The last joint but one of a robot arm tilts a small head that holds the reducer of the tool flange. Design the head's body. Datum: where the tilt axis (z) meets the tool axis, which points along −x.

- It turns ±115° in a fork 106 mm wide inside, with 164 mm free behind the datum.
- Tilt drive: a reducer output of 86 mm ends at z = 34, with twelve M5 threads on a 62 mm circle. The screws can only come from the −z side.
- Opposite, a 60 × 78 × 10 bearing lies from z = −38 to −48; its outer ring is to be tight.
- Tool reducer: seat 66 mm out, 70 mm spigot 21 deep, eight M4 on 88, a 4 mm dowel at z = −44.
- Two mitre gears, 43 mm across, mesh at the datum and need grease.
- A 6 mm pin from the −z side, at x = 70, locks it at zero.
- Peak torque 178 N m. Keep it light. 300 a year.

I start from a drum of 130 mm across the fork, 100 wide, so 3 mm stay free on each side. A round nose of 98 mm runs out to the tool reducer. Sand-cast A356 keeps it light, and the drum's bores are pre-formed to save chips.

The drum is bored from both sides. An 86 mm seat takes the reducer's output, and behind it an 8 mm wall carries the twelve M5. Each takes only 178/0.031/12 = 0.48 kN. From the other side comes a 73 mm room for the mitre gears, wide enough to reach those screws, and at its mouth the bearing's seat of 77.965 mm, 0.035 mm tight. 30 K warmer, the aluminium outgrows the steel ring by 78 × 30 × 9.5e-6 = 0.022 mm: a ring only 0.01 mm tight would be 0.012 mm loose, but this one is still 0.013 mm tight. The press squeezes the ring and leaves the balls less play, so the bearing must be ordered with C3 clearance.

The nose has a 70 mm pilot, then a 48 mm way to the gears. A plugged port in the drum's top lets grease in. A small rib at the back, out to x = 80, holds the zero pin's hole.

The model, in CadQuery:

```python
"""Tilt body."""

import math
import cadquery as cq

DRILL_POINT = 140
REAM_STOCK, REAM_RUN = 0.2, 0.6

NOSE = cq.Plane((0, 0, 0), (0, 0, 1), (-1, 0, 0))  # axis 6 in the tilting body; z toward the flange
DRAFT = 1.5
PRESS = 0.035  # the outer ring's interference, of which 30 K of warming takes 0.022; the bearing has C3 clearance
DRUM_D, DRUM_SIDE, NOSE_D, NOSE_FACE = 130, 50, 98, 66
LEAD = 1  # lead-in chamfer of the seats
PLUG_SIZE = 10
PLUG_PITCH = 1
PLUG_THREAD = 11
GREASE_WAY = 8
SMALL_PIN = 6
TILT_BEARING = (60, 78, 10)
TILT_BEARING_Z = 38
TILT_WALL = 34
TILT_PILOT_D = 86
TILT_BEARING_SEAT_D = TILT_BEARING[1] - PRESS  # for the outer ring; the inner one slides on its own seat, with room to float
TILT_ROOM_D, TILT_ROOM_END = 73, 26
NOSE_PILOT_D, NOSE_PILOT_FLOOR = 70, 44
NOSE_WAY_D, NOSE_WAY_FLOOR = 48, 20


def turned(profile):
    """A profile of (radius, z), revolved about z."""
    return cq.Workplane("XZ").polyline(profile).close().revolve(360, (0, 0, 0), (0, 1, 0))


def drilled(places, d, depth, pilot, pilot_depth):
    """Tapped or reamed holes at `places`, along their -z, each with the deeper pilot drill that goes first."""
    tip = pilot_depth + pilot / 2 / math.tan(math.radians(DRILL_POINT / 2))
    tool = turned([
        (0, 0), (d / 2, 0), (d / 2, -depth), (pilot / 2, -depth), (pilot / 2, -pilot_depth), (0, -tip),
    ]).val()
    return places.eachpoint(lambda loc: tool.moved(loc), True)


# drum, nose and rib
body = turned([
    (0, -DRUM_SIDE), (DRUM_D / 2 - 1, -DRUM_SIDE), (DRUM_D / 2, 0), (DRUM_D / 2 - 1, DRUM_SIDE), (0, DRUM_SIDE),
]).faces("<Z or >Z").edges().fillet(4)
nose = cq.Workplane(NOSE).circle(NOSE_D / 2).extrude(NOSE_FACE)
rib = (
    cq.Workplane(cq.Plane((65, 0, 0), (1, 0, 0), (0, 0, -1)))
    .placeSketch(cq.Sketch().rect(30, 20).vertices().fillet(9))
    .extrude(DRUM_SIDE, taper=DRAFT)
)
body = body.union(nose).union(rib)

# reducer's pilot on one side, bearing seat and gear room on the other
tilt_pilot = turned([
    (0, TILT_WALL), (TILT_PILOT_D / 2, TILT_WALL), (TILT_PILOT_D / 2, DRUM_SIDE - LEAD),
    (TILT_PILOT_D / 2 + LEAD, DRUM_SIDE), (0, DRUM_SIDE),
])
tilt_room = turned([
    (0, -DRUM_SIDE), (TILT_BEARING_SEAT_D / 2 + LEAD, -DRUM_SIDE), (TILT_BEARING_SEAT_D / 2, -DRUM_SIDE + LEAD),
    (TILT_BEARING_SEAT_D / 2, -TILT_BEARING_Z), (TILT_ROOM_D / 2, -TILT_BEARING_Z),
    (TILT_ROOM_D / 2, TILT_ROOM_END), (0, TILT_ROOM_END),
])
output_bolts = (
    cq.Workplane("XY", origin=(0, 0, TILT_ROOM_END))
    .polarArray(62 / 2, 15, 360, 12)
    .circle(5.5 / 2)
    .extrude(TILT_WALL - TILT_ROOM_END)
)
body = body.cut(tilt_pilot).cut(tilt_room).cut(output_bolts)

tilt_zero = drilled(
    cq.Workplane(cq.Plane((0, 0, -DRUM_SIDE), (1, 0, 0), (0, 0, -1))).pushPoints([(70, 0)]),
    SMALL_PIN, 10, SMALL_PIN - REAM_STOCK, 10 + REAM_RUN,
)
body = body.cut(tilt_zero)

# A hole for a taper plug. Its thread ends above a narrower way, which the plug can't enter.
grease = cq.Plane((0, DRUM_D / 2, 0), (1, 0, 0), (0, 1, 0))  # for the mitre gears
plug = drilled(
    cq.Workplane(grease).pushPoints([(0, 0)]),
    PLUG_SIZE, PLUG_THREAD, PLUG_SIZE - PLUG_PITCH, PLUG_THREAD + 3 * PLUG_PITCH,
)
way = cq.Workplane(grease).circle(GREASE_WAY / 2).extrude(-((DRUM_D - TILT_ROOM_D) / 2 + 1))
body = body.cut(plug).cut(way)

# nose
nose_bore = (
    cq.Workplane("XY")
    .polyline([
        (-NOSE_WAY_FLOOR, 0), (-NOSE_WAY_FLOOR, NOSE_WAY_D / 2), (-NOSE_PILOT_FLOOR, NOSE_WAY_D / 2),
        (-NOSE_PILOT_FLOOR, NOSE_PILOT_D / 2), (-NOSE_FACE + LEAD, NOSE_PILOT_D / 2),
        (-NOSE_FACE, NOSE_PILOT_D / 2 + LEAD), (-NOSE_FACE, 0),
    ])
    .close()
    .revolve(360, (0, 0, 0), (1, 0, 0))
)
case_bolts = drilled(
    cq.Workplane(NOSE).workplane(offset=NOSE_FACE).polarArray(88 / 2, 22.5, 360, 8),
    4, 12, 3.3, 14.1,
)
nose_dowel = drilled(  # through the tool reducer's case, and 8 deep into this body
    cq.Workplane(NOSE).workplane(offset=NOSE_FACE + 6).pushPoints([(-44, 0)]),
    4, 14, 4 - REAM_STOCK, 14 + REAM_RUN,
)
result = body.cut(nose_bore).cut(case_bolts).cut(nose_dowel)
```
